Sits between a robot's tilting hand and its tool flange, and holds the flange's bearing. Origin: flange axis at the hand's front face; distances forward.

- Hand: eight M5 threads on a 105 mm circle, the first at 22.5°; 4 mm pins at Y −52, Z ±46, standing out 8.2 mm.
- Flange bearing: 120 mm outside, 15 mm wide, rear face at 10 mm, clamped by the same eight screws. Only its outer ring, 85 mm inside, may touch.
- Ring gear: a 74 mm neck passes through to the bearing.
- Pinion shaft at Y −51, Z 0: its end bearing, 22 × 7 mm, starts at 0.
- Gear play is set at assembly by moving the flange bearing at least 0.1 mm either way along Y, then holding it there.
- A fixed housing passes at Y −68.
- Load: 20 kg, 40 N m tilting; 1.2 kN at the gear teeth.
- 200 a year.

Gear play depends on the distance between two bearings, so one plate holds both: the pinion's fixed, the flange's adjustable. The flange bearing's seat is 120.3 mm, which lets it shift 0.15 mm each way. Two M4 jack screws, one from each side along Y, push it until the play is right. The eight through-screws then clamp it, and friction holds it.

The plate is 18 mm thick: 10 mm behind the bearing and 8 mm round it, where the jack screws run. Behind the outer ring the bore steps to 88 mm, so the inner ring turns free, and then to 76 mm for the 74 mm neck.

The pinion's bearing seat leaves only 2 mm of wall to that bore. Milled 6061-T6 plate is sound enough for this, where a casting might be porous. The outline ends at Y −67, 1 mm short of the passing housing. Two reamed 4 mm holes fix the plate to the hand, so the pinion's two bearings stay in line.

CAD program (build123d, mm):

```python
"""J6 bearing plate. X runs forward along the flange axis; the hand's front face, the brief's 0, is at X = 63."""

import math
from collections import namedtuple
from build123d import *

GRIP = 0.01
LEAD_IN = 0.5
PITCH = {3: 0.5, 4: 0.7, 5: 0.8, 6: 1, 8: 1.25, 10: 1.5, 12: 1.75, 16: 2, 20: 2.5}
CLEAR = {3: 3.4, 4: 4.5, 5: 5.5, 6: 6.6, 8: 9, 10: 11, 12: 13.5, 16: 18, 20: 26}
SPUR_MODULE = 1
J6_WHEEL, J6_PINION = 85, 17
J6_APART = SPUR_MODULE * (J6_WHEEL + J6_PINION) / 2
TILT_OUTER = -67
TILT_HALF = 46
TILT_FACE = 63
J6_BEARING_X = 73
J6_PILOT = 8
J6_SHIFT = 0.15
Roller = namedtuple("Roller", "bore middle d wide inner_pcd outer_pcd count")
RU85 = Roller(55, 85, 120, 15, 65, 105, 8)
BEARINGS = {"608": (8, 22, 7), "7201": (12, 32, 10), "7202": (15, 35, 11), "NA4901": (12, 24, 13), "6816": (80, 100, 10)}
SUB = Mode.SUBTRACT


def spot(axis, w, at=(0, 0)):
    """The point at w along an axis; at is (y, z) across X, (x, z) across Y and (x, y) across Z."""
    u, v = at[:2]
    return Vector({"X": (w, u, v), "Y": (u, w, v), "Z": (u, v, w)}[axis[-1]])


def way(side):
    return spot(side, -1 if side[0] == "-" else 1)


def seat(side, w, at=(0, 0)):
    """The plane at w that looks toward a side such as "-Y"."""
    return Plane(spot(side, w, at), (0, 1, 0) if side[-1] == "X" else (1, 0, 0), way(side))


def polar(r, angle, at=(0, 0)):
    return at[0] + r * math.cos(math.radians(angle)), at[1] + r * math.sin(math.radians(angle))


def ring(pcd, count, start=0, at=(0, 0)):
    return [polar(pcd / 2, start + 360 * k / count, at) for k in range(count)]


def sketch(axis, w, corners):
    """A face across an axis from corners (u, v) or (u, v, radius)."""
    points, runs = [spot(axis, w, c) for c in corners], []
    for k, (p, c) in enumerate(zip(points, corners)):
        a, b = (points[k - 1] - p).normalized(), (points[(k + 1) % len(points)] - p).normalized()
        r, half = c[2] if len(c) > 2 else 0, math.radians(a.get_angle(b)) / 2
        runs.append([p + a * (r / math.tan(half)), p + (a + b).normalized() * (r / math.sin(half) - r), p + b * (r / math.tan(half))] if r else [p])
    edges = []
    for run, after in zip(runs, runs[1:] + runs[:1]):
        edges += [Edge.make_three_point_arc(*run)] if len(run) > 1 else []
        edges += [Edge.make_line(run[-1], after[0])] if (run[-1] - after[0]).length > 1e-6 else []
    return Face(Wire(edges))


def prism(axis, corners, w0, w1, mode=Mode.ADD):
    return extrude(sketch(axis, min(w0, w1), corners), abs(w1 - w0), dir=way(axis), mode=mode)


def on(side, w, at=((0, 0),)):
    """Planes at the mouths of holes, or under the heads of screws."""
    return [seat(side, w, p) for p in at]


Cut = namedtuple("Cut", "kind planes d depth through corners", defaults=(0, 0, False, None))
BORES = ("bore", "seat", "pilot")


def bored(planes, d, depth, through=False):
    return Cut("bore", planes, d, depth, through)


def seated(planes, d, depth):
    """A seat with a lead-in: N7 for the pinion's bearing, otherwise H7."""
    return Cut("seat", planes, d, depth)


def bearing_seat(size):
    """Diameter (N7) and width of a bearing's seat."""
    return BEARINGS[size][1] - GRIP, BEARINGS[size][2]


def drilled(planes, d, depth, through=True):
    return Cut("drill", planes, d, depth, through)


def reamed(planes, d, depth, through=False):
    return Cut("ream", planes, d, depth, through)


def tapped(planes, d, depth, through=False):
    return Cut("tap", planes, d, depth, through)


def pilot_hole(cut):
    """Diameter and full depth of the hole that is drilled first."""
    if cut.kind == "tap":
        return {8: 6.8, 12: 10.2}.get(cut.d, cut.d - PITCH[cut.d]), cut.depth + 2 * PITCH[cut.d]
    return (cut.d - 0.2, cut.depth + 0.5) if cut.kind == "ream" else (cut.d, cut.depth)


def machine(cuts):
    for cut in cuts:
        if cut.kind == "pocket":
            extrude(sketch(*cut.corners), cut.depth, dir=-cut.planes[0].z_dir, mode=SUB)
        elif cut.kind != "face":
            r = cut.d / 2
            profile = [(0, 0), *([(r + LEAD_IN, 0), (r, -LEAD_IN)] if cut.kind in ("seat", "pilot") else [(r, 0)]), (r, -cut.depth)]
            if cut.through or cut.kind in BORES:
                profile += [(0, -cut.depth)]
            else:
                d, deep = pilot_hole(cut)
                profile += [(d / 2, -cut.depth), (d / 2, -deep)] * (d < cut.d) + [(0, -deep - d / 2 * math.tan(math.radians(20)))]
            tool = Solid.revolve(sketch("Y", 0, profile), 360, Axis.Z)
            add([tool.moved(p.location) for p in cut.planes], mode=SUB)


Plate = namedtuple("Plate", "axis outline start end cuts")
RU85_OUTER = ring(RU85.outer_pcd, RU85.count, 22.5)
FLANGE_CASE = [(TILT_OUTER, -TILT_HALF, 6), (-50, -63, 6), (27, -63, 8), (-TILT_OUTER, -23, 8), (-TILT_OUTER, 23, 8), (27, 63, 8), (-50, 63, 6), (TILT_OUTER, TILT_HALF, 6)]
J6_SHAFT_AT, GEAR_PLATE_DOWELS = (-J6_APART, 0), [(-52, s * 46) for s in (-1, 1)]
J6_JACKS = [seat(side, s * TILT_OUTER, (J6_BEARING_X + J6_PILOT / 2, 0)) for side, s in (("-Y", 1), ("+Y", -1))]
J6_BEARING_PLATE = Plate("X", FLANGE_CASE, TILT_FACE, J6_BEARING_X + J6_PILOT, [
    seated(on("+X", J6_BEARING_X + J6_PILOT), RU85.d + 2 * J6_SHIFT, J6_PILOT), bored(on("+X", J6_BEARING_X), RU85.middle + 3, 1), bored(on("+X", J6_BEARING_X - 1), 76, J6_BEARING_X - 1 - TILT_FACE, True),
    drilled(on("+X", J6_BEARING_X, RU85_OUTER), CLEAR[5], J6_BEARING_X - TILT_FACE), tapped(J6_JACKS, 4, 8, True),
    seated(on("-X", TILT_FACE, [J6_SHAFT_AT]), *bearing_seat("608")), bored(on("-X", TILT_FACE + BEARINGS["608"][2], [J6_SHAFT_AT]), 17, 0.5), reamed(on("-X", TILT_FACE, GEAR_PLATE_DOWELS), 4, 8.5)])
plate = J6_BEARING_PLATE

with BuildPart() as piece:
    prism(plate.axis, plate.outline, plate.start, plate.end)
    machine(plate.cuts)

result = piece.part
```
